Two thin spring discs turn with a spindle and are pinched at their rims to lock it. This piece sets the distance between them; a second one backs the rear disc under the screw heads.

Neighbours, from the spindle axis:
- spindle 54.6 mm in diameter, passing through;
- hub end face 78.6 mm in diameter, inside a 0.5 mm chamfer;
- twelve M6 screws on a 68 mm circle, through discs and spacers into the hub.

Between the discs stands a fixed plate, 1 mm thick, which must run 0.2 mm clear on each side. The discs bend by under 1 mm at each locking and should bend from the same radius on both faces.

The rear disc passes on 125 N m by friction alone. Oil mist. 600 a year.

Thickness is the whole job: 1 mm of plate and two gaps of 0.2 make 1.4 mm. Laser-cut DC01 sheet is ground to that size, because rolled sheet varies too much against a 0.2 mm gap. The piece mainly sees pressure, so mild steel will do.

One ring replaces twelve loose washers and supports the disc all round. Its 80 mm outside stands 0.7 mm all round beyond the hub's end face, so the disc bends from nearly the same radius on both faces. The 55.6 mm bore clears the spindle by 0.5 mm all round.

Twelve 6.6 mm holes leave 2.7 mm of metal outside and 2.9 inside. At 34 mm radius, 125 N m is 3.7 kN, or 310 N a screw; with friction of 0.1 each screw must press with 3.1 kN, and with 6.1 at the hub, where the torque of both discs passes.

The model, in build123d:

```python
"""Disc spacer."""

from build123d import *

CLEAR = {4: 4.5, 5: 5.5, 6: 6.6, 8: 9, 12: 13.5}
STEM_R = 27.5
BARREL_R = 40
DISC_BOLTS = (34, 12, 0)
DISC_T = 1
RUNNING = 0.2
SPACER_T = DISC_T + 2 * RUNNING
outer = BARREL_R
inner = STEM_R
thickness = SPACER_T
bolts = DISC_BOLTS

with BuildPart() as ring:
    with BuildSketch():
        Circle(outer)
        Circle(inner + 0.3, mode=Mode.SUBTRACT)
        with PolarLocations(*bolts):
            Circle(CLEAR[6] / 2, mode=Mode.SUBTRACT)
    extrude(amount=thickness)

result = ring.part
```
